We need the top cover of a telescoping set round an office chair's gas spring. It travels with the seat. Measure downward from the underside of the seat control.

The spring's cylinder, 28 mm in diameter and smooth, comes straight down from there; the cover must hold on to it without tools or marks. With the seat at its lowest, a fixed tube 50.8 mm in diameter comes up inside the cover to 20 mm below the control, and its bearing to 17 mm.

The next cover hangs on this one. Its lip has a bore of 55.6 mm, and the lip's underside must hang 64.5 mm down; below the lip its bore is 57.6 mm. The load is that cover's weight. Yearly quantity: 20,000, for indoor use.

Two diameters fix the body: it must clear a 50.8 mm tube inside and pass a 55.6 mm lip outside. A 1.2 mm wall, 55.2 mm across at the foot and 54 at the top, does both and has draft. A foot flange of 57.2 × 1.5 mm carries the next cover. The height is 65 mm, which leaves 1 mm under the control.

For the grip, the top closes inward to a ring of jaws that hang 8 mm down inside. Their tips stand at 27.4 mm, so the 28 mm cylinder spreads them by 0.3 mm a side. Six slots let them spring. They end well above the bearing at the lowest seat.

Polypropylene bends that far without harm. The jaws point straight down, so a plain two-part injection mould forms them without slides.

The model, in OpenSCAD:

```openscad
// Upper sleeve. Springy jaws hang from its top, and grip the gas cylinder with their tips.
// z counts upward from its foot, which hangs 66 mm below the underside of the seat control.

$fn = 96;
eps = 0.01;

GAS_D = 28;
UPPER_SLEEVE = [55.2, 54, 65];
SLEEVE_WALL = 1.2;
SLEEVE_LIP = 1.5;
SLEEVE_JAWS = 6;
JAW_L = 9;
JAW_H = 8;
JAW_GRIP = 0.6;

SLOT_W = 1.8;
SLOT_TAPER = 1;

foot = UPPER_SLEEVE[0];
top = UPPER_SLEEVE[1];
h = UPPER_SLEEVE[2];


// Points of an arc of radius r that rounds corner p between its neighbours a and b.
function arc(a, p, b, r, steps = 12) =
    let (
        u = (a - p) / norm(a - p),
        v = (b - p) / norm(b - p),
        half = acos(u * v) / 2,
        centre = p + (u + v) / norm(u + v) * r / sin(half),
        start = p + u * r / tan(half) - centre,
        from = atan2(start[1], start[0]),
        sweep = sign(cross(v, u)) * (180 - 2 * half)
    )
    [for (i = [0 : steps]) centre + r * [cos(from + sweep * i / steps), sin(from + sweep * i / steps)]];


// Half section of a body of revolution about z, from corners [diameter, z], one of them filleted.
module half_section(profile, corner, fillet) {
    points = [for (p = profile) [p[0] / 2, p[1]]];
    polygon([
        for (i = [0 : len(points) - 1])
            each i == corner ? arc(points[i - 1], points[i], points[i + 1], fillet) : [points[i]]
    ]);
}


module upper_sleeve_room() {
    wall = 2 * SLEEVE_WALL;
    // the upper outer edge is filleted
    half_section([
        [-eps, -eps],
        [foot - wall, -eps],
        [top - wall, h - SLEEVE_LIP],
        [GAS_D + 0.8 + wall, h - SLEEVE_LIP],
        [GAS_D + wall, h - JAW_H],
        [GAS_D + 0.4, h - JAW_H],
        [GAS_D - JAW_GRIP, h - JAW_H + 0.8],
        [-eps, h - JAW_H + 0.8]
    ], corner = 2, fillet = 0.5);
}


module sleeve() {
    rotate_extrude()
        difference() {
            // the corner between lip and wall is filleted
            half_section([
                [0, 0],
                [foot + 2, 0],
                [foot + 2, SLEEVE_LIP],
                [foot, SLEEVE_LIP],
                [top, h - 1],
                [top - 2, h],
                [GAS_D + 1, h],
                [GAS_D + 0.3, h - JAW_H + 1.5],
                [GAS_D - JAW_GRIP, h - JAW_H + 1],
                [GAS_D - JAW_GRIP, h - JAW_H],
                [0, h - JAW_H]
            ], corner = 3, fillet = 0.3);
            upper_sleeve_room();
        }
}


// Slots between the jaws, narrower toward the bottom.
module slots() {
    depth = JAW_H + 1;
    for (i = [0 : SLEEVE_JAWS - 1])
        rotate([0, 0, (i + 0.5) * 360 / SLEEVE_JAWS])
            hull()
                for (side = [-1, 1])
                    translate([GAS_D / 2 + side * (JAW_L - SLOT_W / 2), 0, h - depth])
                        cylinder(
                            h = depth + eps,
                            r1 = SLOT_W / 2 - depth * tan(SLOT_TAPER),
                            r2 = SLOT_W / 2 + eps * tan(SLOT_TAPER)
                        );
}


difference() {
    sleeve();
    slots();
}
```
